Five leads run from one hollow arm section of a camera head to the next through a window with metal edges. They must be kept apart and off those edges for the life of the head.

- Window: 48 mm wide, 31 mm high, corners R6.5, in a wall 6.5 mm thick.
- Leads, measured across from the window's middle: Ø3.2 at -18, Ø3 at -8, Ø3.2 at 3, Ø3.6 at 10 and Ø3 at 18 mm. All lie 7 mm below its upper edge.
- The leads already have plugs or sockets on both ends when the part goes in, and it must come out again for repairs without tools.
- No load but the leads' own weight and the head's movement.
- 150 a year.

Soft closed-cell foam can hold itself in the window and grip the leads without chafing them, so no screw or clip is needed. It is a flat outline with holes, which a laser cuts from sheet without tooling.

The piece is 6 mm thick, within the 6.5 mm wall. It is cut 1 mm larger than the window in width and height, so it stays put by its own squeeze and pulls out by hand. Each hole is 0.4 mm smaller than its lead.

Since the plugs can't pass through such holes, a 0.8 mm slit runs from each hole up to the upper edge. The leads are pressed in sideways, and the window's edge then covers the slits' open ends. All five open the same way, so the foam below the holes stays in one piece.

CAD program (build123d, mm):

```python
"""Cable comb. x runs across from the window's middle, y up from the arm's underside, which lies 22 mm below the window's lower edge."""

from build123d import *

ARM_T = 62
WINDOW_W, WINDOW_Z, WINDOW_R = 48, (22, 53), 6.5  # cable way through the seam
LANES = {"bus": (-18, 3.2), "logic": (-8, 3), "tilt": (3, 3.2), "ethernet": (10, 3.6), "can": (18, 3)}  # place and diameter of each lead in it
LANE_Z, COMB_T, COMB_SLIT, COMB_SQUEEZE, COMB_GRIP = 46, 6, 0.8, 1, 0.4  # a foam comb holds them off its edges

with BuildPart() as comb:
    with BuildSketch():
        with Locations((0, sum(WINDOW_Z) / 2)):
            RectangleRounded(WINDOW_W + COMB_SQUEEZE, WINDOW_Z[1] - WINDOW_Z[0] + COMB_SQUEEZE, WINDOW_R + COMB_SQUEEZE / 2)
        for y, d in LANES.values():
            with Locations((y, LANE_Z)):
                Circle((d - COMB_GRIP) / 2, mode=Mode.SUBTRACT)
                Rectangle(COMB_SLIT, ARM_T, align=(Align.CENTER, Align.MIN), mode=Mode.SUBTRACT)
    extrude(amount=COMB_T)

result = comb.part
```
